- Closes the battery bay under a toy quadcopter. It may open only with a tool, and its screw must stay with it.
- Datum: the screw's axis at the body's flat underside; Y forward, Z up, mm.
- Opening: 26.3 wide, Y 3.7 to 52.6. At its front edge the body's floor is 1 thick, with a pocket 9 wide above it reaching to Y 54.4.
- Screw: M2, head 4, with a waist 1.5 across and 1.6 long under the head. A clip 4 across and 0.4 thick sits on the waist, in a recess of the body.
- Cell: 25 x 38, 13.5 g, centred at Y 30.4. Its underside must be held at Z 1.
- Load: the cell presses down with 6.4 N in a hard landing.
- Quantity: 100,000 a year.

The screw's waist sets the thickness: 1.1 mm of door and 0.4 mm of clip fit in its 1.6 mm with 0.1 mm to spare. The 2.2 mm hole lets the M2 thread through but not the 4 mm clip, so the screw stays in the door.

At the front a hook 7 mm wide reaches 1.5 mm forward, over the edge of the body's floor, with 0.15 mm of play. One screw is then enough. The sides and tail overlap the opening by about 1.2 mm.

Two ribs 1 mm high hold the cell at its height and stiffen the plate. Held only by hook and screw, the door sees about 54 N mm from the cell; with a section modulus of 3.8 mm³ that is 14 MPa, low for ABS. It is injection moulded, and the tool's cavity rises under the hook, so no slide is needed.

The model, in build123d:

```python
"""Battery door. The brief's datum lies at (0, -40.4, 14) here; the axes point the same way."""

from build123d import *

WALL = 1  # of the body's mouldings
BELLY_Z = 14
BATTERY_W = 25
BATTERY_Z = 15
BAY_PLAY = 0.5
BATTERY_RIB_X = 8
BAY_Y = (-36.5, 12)  # behind the cell there is room for its leads, ahead of it for the door's hook
DOOR_T, DOOR_LAP, DOOR_SCREW_Y, DOOR_HOOK_W, DOOR_HOOK_L = 1.1, 1.4, -40.4, 7, 1.5
DOOR_PLAY = 0.15
DOOR_HOLE = 2.2
INSERT_BOSS = 6


def block(xs, ys, zs):
    return Solid.make_box(*(max(v) - min(v) for v in (xs, ys, zs)), Plane((min(xs), min(ys), min(zs))))


def both(half):
    return -half, half


def lying(face, z, way=1):
    """The face at height z, to be extruded up (1) or down (-1)."""
    face = face.moved(Location((0, 0, z)))
    return face if face.normal_at().Z * way > 0 else -face


def oblong(xs, ys, radius=0):
    """A rectangle between two x and two y, with round corners if a radius is given."""
    with BuildSketch() as outline:
        with Locations((sum(xs) / 2, sum(ys) / 2)):
            Rectangle(max(xs) - min(xs), max(ys) - min(ys))
        if radius:
            fillet(outline.vertices(), radius)
    return outline.face()


BAY_HALF = BATTERY_W / 2 + BAY_PLAY

hook_z, front = BELLY_Z + WALL + DOOR_PLAY, BAY_Y[1]
with BuildPart() as door:
    with BuildSketch(Plane.XY.offset(BELLY_Z)):
        add(oblong(both(BAY_HALF + DOOR_LAP), (BAY_Y[0] - DOOR_LAP, front), 1))
        with Locations((0, DOOR_SCREW_Y + 1.5)):
            SlotCenterToCenter(3, INSERT_BOSS, rotation=90)
    extrude(amount=-DOOR_T)
    add(block(both(DOOR_HOOK_W / 2), (front - DOOR_T, front), (BELLY_Z, hook_z + DOOR_T)))
    add(block(both(DOOR_HOOK_W / 2), (front, front + DOOR_HOOK_L), (hook_z, hook_z + DOOR_T)))
    # the battery lies on two ribs
    for x in both(BATTERY_RIB_X):
        rib = oblong((x - DOOR_T / 2, x + DOOR_T / 2), (BAY_Y[0] + 3, front - 4), 0.4)
        extrude(lying(rib, BELLY_Z), BATTERY_Z - BELLY_Z)
    with Locations((0, DOOR_SCREW_Y, BELLY_Z)):
        Hole(DOOR_HOLE / 2)

result = door.part
```
